This part is the air outlet and front frame of a fan module. Datum: centreline x, front y, underside z.

- Outside 92 x 41 mm, flush with a tray and top cover that start at y 19. Inside these, 90 x 39 mm is free.
- M3 flush screws enter from outside: top and bottom at x ±21, y 23; sides at y 24.3, z 7.3 and 33.7.
- Fan screw heads behind begin at y 29.3.
- A front plate with a 66 x 34 mm central window is joined to its face.
- Air openings: at most 6 mm across, with little blockage.
- Handle: two M2.5 screws at x −39.2, z 9 and 32, pulled with 100 N. Lamp: 6.4 mm hole at x 39.2, z 24.2.
- Sprung contact strips clip over lands 8.5 mm wide, centred at y 9.5, with 4.4 mm hooks every 9.7 mm: nine pairs top and bottom, four each side.
- Must conduct. 50,000 a year.

One sheet can be grille, frame and fixing. It is 1 mm DC01 steel, pierced and folded from progressive-die blanks, then zinc-plated.

The openings are hexagons 4.68 mm across flats, so 5.40 mm across corners. At 5.7 mm pitch the webs are 1.02 mm, about the sheet's thickness, which a punch can hold. The pattern is (4.68/5.7)² = 67% open.

Four flanges fold back from the face. Each steps inward by 1 mm at 30 degrees, so the front is flush with the tray while the tail slides inside it. The tail ends at y 28.5, 0.8 mm short of the fan screw heads. Drawn collars give the screws 2.1 mm of thread, about four turns.

The hook slots are 5.2 x 1.5 mm, which gives the hooks room to slide when the contacts flatten. The flanges widen behind the corner reliefs and leave only 0.15 mm between them, so the corners need no weld.

CAD program (FreeCAD, mm):

```python
"""Grille box. About the middle of its face."""

import math
import FreeCAD as App
import Part
from FreeCAD import Vector

W = 92
H = 41
T, R = 1, 0.8  # sheet, and inside radius of all its bends
BEND = T + R
SEAM = 19  # front edge of tray and top cover
GAP = 0.15  # between edges that butt
EDGE_R = 0.5
M3 = 3
COLLAR_H = 1.1
TOP_SCREW_X, TOP_SCREW_Y = 21, 23
SIDE_SCREW_Y, SIDE_SCREW_Z = 24.3, 13.2  # about mid-height
FLANGE_END = 28.5
JOG = 30
JOG_FLAT = (T - (2 * R + T) * (1 - math.cos(math.radians(JOG)))) / math.sin(math.radians(JOG))
JOG_START = SEAM - (2 * R + T) * math.sin(math.radians(JOG)) - JOG_FLAT * math.cos(math.radians(JOG))
CORNER = BEND + EDGE_R  # corner relief
WING = (BEND + 0.7, JOG_START - 0.6)  # depths between which the flanges close the corners
HEX_AF, HEX_PITCH, HEX_COLUMNS, HEX_ROWS = 4.68, 5.7, 13, 6
FIELD_H = (HEX_ROWS - 1) * HEX_PITCH + HEX_AF
FINGER_PITCH = 4.85
LONG_FINGERS, SHORT_FINGERS = 17, 7
FINGER_Y, LAND = 9.5, 8.5  # the hooks grip a land between two rows of slots
HOOK_SLOT_W, HOOK_SLOT_L, SLOT_R = 5.2, 1.5, 0.5
HOOK_SLOTS = [FINGER_Y + s * (LAND + HOOK_SLOT_L) / 2 for s in (-1, 1)]
HANDLE_X = -39.2
HANDLE_SPAN = 23
HANDLE_HOLE = 2.9
HANDLE_AT = [(HANDLE_X, H / 2 + s * HANDLE_SPAN / 2) for s in (-1, 1)]
LAMP_AT = (39.2, 24.2)
LAMP_HOLE = 6.4


def hooks(fingers):
    """Every second finger of a strip has hooks."""
    return [(k - fingers // 2) * FINGER_PITCH for k in range(0, fingers, 2)]


def hexagons():
    """x and z of the grille's holes about its middle."""
    return [((c - HEX_COLUMNS // 2) * HEX_PITCH * math.cos(math.pi / 6), (r - (HEX_ROWS - 1 + c % 2) / 2) * HEX_PITCH)
            for c in range(HEX_COLUMNS) for r in range(HEX_ROWS + c % 2)]


LONG_FLANGE = (H / 2, W / 2 - CORNER, W / 2 - R, LONG_FINGERS, (TOP_SCREW_X, TOP_SCREW_Y))
SHORT_FLANGE = (W / 2, H / 2 - CORNER, H / 2 - T - GAP, SHORT_FINGERS, (SIDE_SCREW_Z, SIDE_SCREW_Y))


def bend(x, y, z, radius, start, end):
    """Start, middle and end of an arc about (y, z), its angles from +y towards +z."""
    angles = [math.radians(a) for a in (start, (start + end) / 2, end)]
    return [Vector(x, y + radius * math.cos(a), z + radius * math.sin(a)) for a in angles]


def flange(reach, root, wing, fingers, screw):
    bends = [
        bend(-root, SEAM, reach - T + R, R, -90, -90 - JOG),
        bend(-root, JOG_START, reach - BEND, BEND, 90 - JOG, 90),
        bend(-root, BEND, reach - BEND, BEND, 90, 180),
        bend(-root, BEND, reach - BEND, R, 180, 90),
        bend(-root, JOG_START, reach - BEND, R, 90, 90 - JOG),
        bend(-root, SEAM, reach - T + R, BEND, -90 - JOG, -90),
    ]
    first = Vector(-root, FLANGE_END, reach - T)
    last = Vector(-root, FLANGE_END, reach - 2 * T)
    edges = []
    point = first
    for points in bends:
        edges.append(Part.LineSegment(point, points[0]).toShape())
        edges.append(Part.Arc(*points).toShape())
        point = points[2]
    edges.append(Part.LineSegment(point, last).toShape())
    edges.append(Part.LineSegment(last, first).toShape())
    sheet = Part.Face(Part.Wire(edges)).extrude(Vector(2 * root, 0, 0))

    wings = Part.makeBox(2 * wing, WING[1] - WING[0], T, Vector(-wing, WING[0], reach - T))

    slot = Part.makeBox(HOOK_SLOT_W, HOOK_SLOT_L, T, Vector(-HOOK_SLOT_W / 2, -HOOK_SLOT_L / 2, reach - T))
    slot = slot.makeFillet(SLOT_R, [e for e in slot.Edges if e.BoundBox.ZLength > T / 2])
    slots = [slot.translated(Vector(x, y, 0)) for y in HOOK_SLOTS for x in hooks(fingers)]

    # drawn collars behind the sheet
    screws = [Vector(s * screw[0], screw[1], reach - 2 * T - COLLAR_H) for s in (-1, 1)]
    collars = [Part.makeCylinder((M3 + T) / 2, COLLAR_H, p) for p in screws]
    holes = [Part.makeCylinder(M3 / 2, T + COLLAR_H, p) for p in screws]

    return sheet.fuse([wings] + collars).cut(slots + holes)


def face_hole(x, z, radius):
    return Part.makeCylinder(radius, T, Vector(x, 0, z), Vector(0, 1, 0))


hex_r = HEX_AF / math.cos(math.pi / 6) / 2
cells = []
for x, z in hexagons():
    corners = [Vector(x + hex_r * math.cos(k * math.pi / 3), 0, z + hex_r * math.sin(k * math.pi / 3))
               for k in range(6)]
    cells.append(Part.Face(Part.makePolygon(corners + corners[:1])).extrude(Vector(0, T, 0)))
field = Part.makeBox(W, T, FIELD_H, Vector(-W / 2, 0, -FIELD_H / 2))
grille = [cell.common(field) for cell in cells]

# the corner reliefs have round roots
reliefs = [face_hole(sx * (W / 2 - BEND), sz * (H / 2 - BEND), EDGE_R) for sx in (-1, 1) for sz in (-1, 1)]

handle_holes = [face_hole(x, z - H / 2, HANDLE_HOLE / 2) for x, z in HANDLE_AT]
lamp_hole = face_hole(LAMP_AT[0], LAMP_AT[1] - H / 2, LAMP_HOLE / 2)

box = Part.makeBox(W - 2 * BEND, T, H - 2 * BEND, Vector(BEND - W / 2, 0, BEND - H / 2))
box = box.cut(reliefs + grille + handle_holes + [lamp_hole])

for turn, sizes in ((0, LONG_FLANGE), (90, SHORT_FLANGE)):
    side = flange(*sizes)
    for angle in (turn, turn + 180):
        box = box.fuse(side.rotated(Vector(0, 0, 0), Vector(0, 1, 0), angle))

result = box.removeSplitter()
Part.show(result)
```
